A 30 L stock pot needs a loose lid that one cook can lift off and also use, turned over, as a shallow pan. Heights are from the top of the pot's rim.

- The pot is a plain copper cylinder, 358 mm outside, 2.5 mm thick, its rim rounded by 0.6 mm.
- Turned over, the lid holds at least 3 L.
- Two handles on opposite sides, 0.4 kg together, each fixed by four soft copper rivets 14.7 mm below the rim's top, at ±12.5° and ±20.5° from the handle's middle. The shanks are 4 mm; the 90° heads, 7.2 mm across, lie on the inside and must pass the rim.
- Lid without handles: 3.5 kg at most.
- Steam must escape below 0.5 kPa.
- Nothing higher than 55 mm above the rim.
- Food, steam and up to 220 °C; renewable food face.
- 300 a year, with low tooling cost.

To hold 3 L upside down the lid needs a deep edge, so I make it a cap with a 34 mm skirt outside the rim; it holds 3.7 L. The bore is 360.5 mm, giving 1.25 mm of play a side, and the rim seats in a 4 mm inside corner.

It is spun in one stage from copper sheet and tinned inside. The sheet is 2 mm thick: the lid then weighs 2.5 kg, while 3 mm would exceed the limit. With handles it presses down with 28 N, so steam lifts it at 0.28 kPa.

Thickness also serves the rivets. Their countersinks are about 1.3 mm deep, which leaves 0.7 mm of skirt, and the heads stand 0.25 mm proud, well within the play. Each countersink leans 5° toward the open side, so the axis of a straight tool passes 15 mm clear of the skirt's far edge.

The top is crowned by 8 mm for stiffness, around a flat 92 mm across that the lathe's tailstock holds and the upturned lid stands on.

CAD program (FreeCAD, mm):

```python
"""Lid, the way up it lies on the pot. z = 0 is the skirt's lower edge; the top of the pot's rim seats at z = 31.2."""

import FreeCAD as App
import Part
from FreeCAD import Vector
from math import atan, cos, pi, sin

BODY_R = 179
EDGE_ROUND = 0.6  # on the rim and on the skirt's edge
LID_T = 2  # thick enough to countersink
LID_PLAY = 1.25  # a side
LID_BORE_R = BODY_R + LID_PLAY
SKIRT = 34
CROWN = 8
LID_FLAT_R = 46  # for the tailstock
LID_CORNER = 2 * LID_T  # inside radius
CORNER_Z = SKIRT - LID_T - LID_CORNER
SIDES = (0, 180)
FOOT_Z = 16.5  # above the skirt's edge
LID_RIVETS = (-20.5, -12.5, 12.5, 20.5)  # degrees round the skirt
LID_HOLE = 4.1
SKIRT_SINK = 6.7
SINK_LEAN = 5  # toward the lid's mouth, so that a straight countersink passes the far edge of the skirt
SINK_AXIS = App.Placement(
    Vector(0, 0, 0), App.Rotation(Vector(1, 0, 0), 180 - SINK_LEAN)
)  # from a rivet's place; its z axis points inward


def radial(angle, r, z=0):
    """A place at radius r, turned by angle from the front; its z axis points outward."""
    turn = App.Placement(Vector(0, 0, 0), App.Rotation(Vector(0, 0, 1), angle))
    return turn * App.Placement(Vector(0, -r, z), App.Rotation(Vector(1, 0, 0), 90))


def rivet_places(angles, r, z):
    return [radial(side + angle, r, z) for side in SIDES for angle in angles]


def lid_section():
    """Half the lid's section: along the inside from the middle of the dome to the skirt's edge, and back outside."""
    top = SKIRT + CROWN - LID_T
    corner_x = LID_BORE_R - LID_CORNER
    slope = 2 * atan(CROWN / (corner_x - LID_FLAT_R))  # of the dome at its edge
    dome_r = (corner_x - LID_FLAT_R) / sin(slope)  # to the centre of the corner
    dome_z = top - LID_CORNER - dome_r

    def corner(radius, angle):
        return Vector(corner_x + radius * sin(angle), 0, CORNER_Z + radius * cos(angle))

    def dome_middle(radius):
        r = dome_r + radius
        return Vector(LID_FLAT_R + r * sin(slope / 2), 0, dome_z + r * cos(slope / 2))

    def skin(radius, z):
        """The flat, the dome, the corner and the skirt of one side of the sheet."""
        middle = Vector(0, 0, z)
        flat_edge = Vector(LID_FLAT_R, 0, z)
        dome_edge = corner(radius, slope)
        skirt_top = Vector(corner_x + radius, 0, CORNER_Z)
        skirt_edge = Vector(corner_x + radius, 0, 0)
        edges = [
            Part.LineSegment(middle, flat_edge).toShape(),
            Part.Arc(flat_edge, dome_middle(radius), dome_edge).toShape(),
            Part.Arc(dome_edge, corner(radius, (slope + pi / 2) / 2), skirt_top).toShape(),
            Part.LineSegment(skirt_top, skirt_edge).toShape(),
        ]
        return edges, middle, skirt_edge

    inside, inside_middle, inside_edge = skin(LID_CORNER, top)
    outside, outside_middle, outside_edge = skin(LID_CORNER + LID_T, top + LID_T)
    return Part.Face(
        Part.Wire(
            inside
            + [Part.LineSegment(inside_edge, outside_edge).toShape()]
            + outside[::-1]
            + [Part.LineSegment(outside_middle, inside_middle).toShape()]
        )
    )


def skirt_places():
    """The places of the lid's rivets inside the skirt."""
    return rivet_places(LID_RIVETS, LID_BORE_R, FOOT_Z)


def head_seat():
    """The 90 degree cone in which a lid rivet's head lies, run out past the inside of the skirt."""
    cone = Part.makeCone(0, SKIRT_SINK, SKIRT_SINK, Vector(0, 0, -SKIRT_SINK / 2))
    return cone.transformed(SINK_AXIS.toMatrix())


lid = lid_section().revolve(Vector(0, 0, 0), Vector(0, 0, 1), 360)
skirt_end = min(lid.Faces, key=lambda face: face.CenterOfMass.z)
lid = lid.makeFillet(EDGE_ROUND, skirt_end.Edges)

rivet_hole = Part.makeCylinder(
    LID_HOLE / 2, 4 * LID_T, Vector(0, 0, -2 * LID_T)
).fuse(head_seat())
for place in skirt_places():
    lid = lid.cut(rivet_hole.transformed(place.toMatrix()))

result = lid
Part.show(result)
```
